- Sits inside a cabinet door behind a switch handle. It guides a shaft's end home as the door closes, and locks the door unless the switch is at 0.
- Datum: handle axis on the door's inner face; depths run into the cabinet.
- Door: 40 mm hole; four 3.5 mm screws on a 68 mm square, driven from inside.
- Handle's driver: a skirt of 36 mm reaches 13 deep through the hole.
- Shaft's end: a coupler of 20 mm with a nose 7 across at the tip. It may arrive 15 mm off the axis.
- Its two wings reach 14 from the axis, 6.5 wide on the right and 5 on the left, seen from outside. They lie level at 0 and upright at 1 and 2. Door shut, their rear faces stand 8 to 16 deep.
- Load: 200 N pull on the locked door.
- 10,000 yearly.

One moulding does both jobs, catching and locking. A funnel opens to 38 mm at its mouth. With a nose 7 across, it catches the shaft up to (38 − 7)/2 = 15.5 mm off the axis and leads it to a throat of 21.

The rim round that throat is the lock. Its front face lies 16.5 deep, just behind the wings at their deepest. Two slots, about 1.5 wider than the wings, let them through only when level. Pulled with 200 N, the narrower wing presses on 5 × 3.5 mm with about 100 N, or 6 MPa, which glass-filled polyamide carries easily.

A tube 37 inside joins funnel and plate and clears the driver's skirt. The plate is 80 square and 3 thick, and spreads the screws' force on the sheet. Funnel and slots open along the mould's pull, so no slides are needed.

The model, in FreeCAD:

```python
"""Backing plate. Its funnel catches the shaft's end up to 15 off the axis. The coupler's wings pass the funnel's lip only at 0.

The origin is on the handle's axis at the plate's back. Seen from outside, x runs to the right and y up; z runs out towards the door, whose inner face is at z = 3.
"""

import math

import FreeCAD as App
import Part
from FreeCAD import Vector

DRAFT, WALL = 0.5, 2.5
FRAME_D = 15
SQUEEZED = 2
BACKING = 80
BACKING_T = 3
DOOR_HOLES = 68
BACKING_Z = -FRAME_D - SQUEEZED - BACKING_T  # the plate's back, with the door's sheet, 2 to 4 thick, left out; this and WING_Z count from the face of the handle's legend plate
DRIVER_BORE = 30
COUPLER_D = 20
WING_R = 14
WING_Z = -32
WINGS = (6.5, 5)
LIP_Z, FUNNEL_D, FUNNEL_L = WING_Z - 1.5 - BACKING_Z, 38, 10.5  # from the backing plate's back


def four(x, y, about=(0,)):
    """A place and its mirror images, about each of the given x."""
    return sorted({(x0 + i * x, j * y) for x0 in about for i in (1, -1) for j in (1, -1)})


def rounded(x, y, w, h, r, z):
    """The outline of a rounded rectangle, w x h about (x, y), at height z."""
    arcs = []
    for i, (sx, sy) in enumerate(((1, 1), (-1, 1), (-1, -1), (1, -1))):
        centre = Vector(x + sx * (w / 2 - r), y + sy * (h / 2 - r), z)
        arcs.append(Part.makeCircle(r, centre, Vector(0, 0, 1), 90 * i, 90 * (i + 1)))
    edges = []
    for i, arc in enumerate(arcs):
        edges += [Part.makeLine(arcs[i - 1].Vertexes[-1].Point, arc.Vertexes[0].Point), arc]
    return Part.Wire(edges)


def block(x, y, w, h, z0, z1, r):
    """Drafted pocket, w x h at z0, narrowing towards z1."""
    d = abs(z1 - z0) * math.tan(math.radians(DRAFT))
    return Part.makeLoft([rounded(x, y, w, h, r, z0), rounded(x, y, w - 2 * d, h - 2 * d, r - d, z1)], True, True)


def holes(places, d, z0, z1):
    return [Part.makeCylinder(d / 2, z1 - z0, Vector(x, y, z0)) for x, y in places]


DOOR_SCREWS = four(DOOR_HOLES / 2, DOOR_HOLES / 2)


def wing_slots():
    return [block(side * (WING_R - 4), 0, 9.6, wing + 1.6, LIP_Z - FUNNEL_L, LIP_Z, r=0.6)
            for side, wing in zip((1, -1), WINGS)]


bore, throat, mouth = DRIVER_BORE / 2 + 3.7, COUPLER_D / 2 + 0.5, LIP_Z - FUNNEL_L

plate = Part.Face(rounded(0, 0, BACKING, BACKING, 6, 0)).extrude(Vector(0, 0, BACKING_T))
plate = plate.cut(Part.makeCylinder(bore + 1, BACKING_T))
plate = plate.cut(holes(DOOR_SCREWS, 3.9, 0, BACKING_T))

profile = [(bore, BACKING_T), (bore - 0.2, LIP_Z - 3.5), (bore - 1.8, LIP_Z - 3.5), (WING_R, LIP_Z), (throat, LIP_Z), (throat + 0.1, LIP_Z - 1),
           (FUNNEL_D / 2, mouth), (bore + WALL - 0.3, mouth), (bore + WALL, BACKING_T)]
points = [Vector(x, 0, z) for x, z in profile]
funnel = Part.Face(Part.makePolygon(points + points[:1])).revolve(Vector(0, 0, 0), Vector(0, 0, 1), 360)

plate = plate.fuse(funnel).removeSplitter()
plate = plate.cut(wing_slots()).removeSplitter()

result = plate
Part.show(result)
```
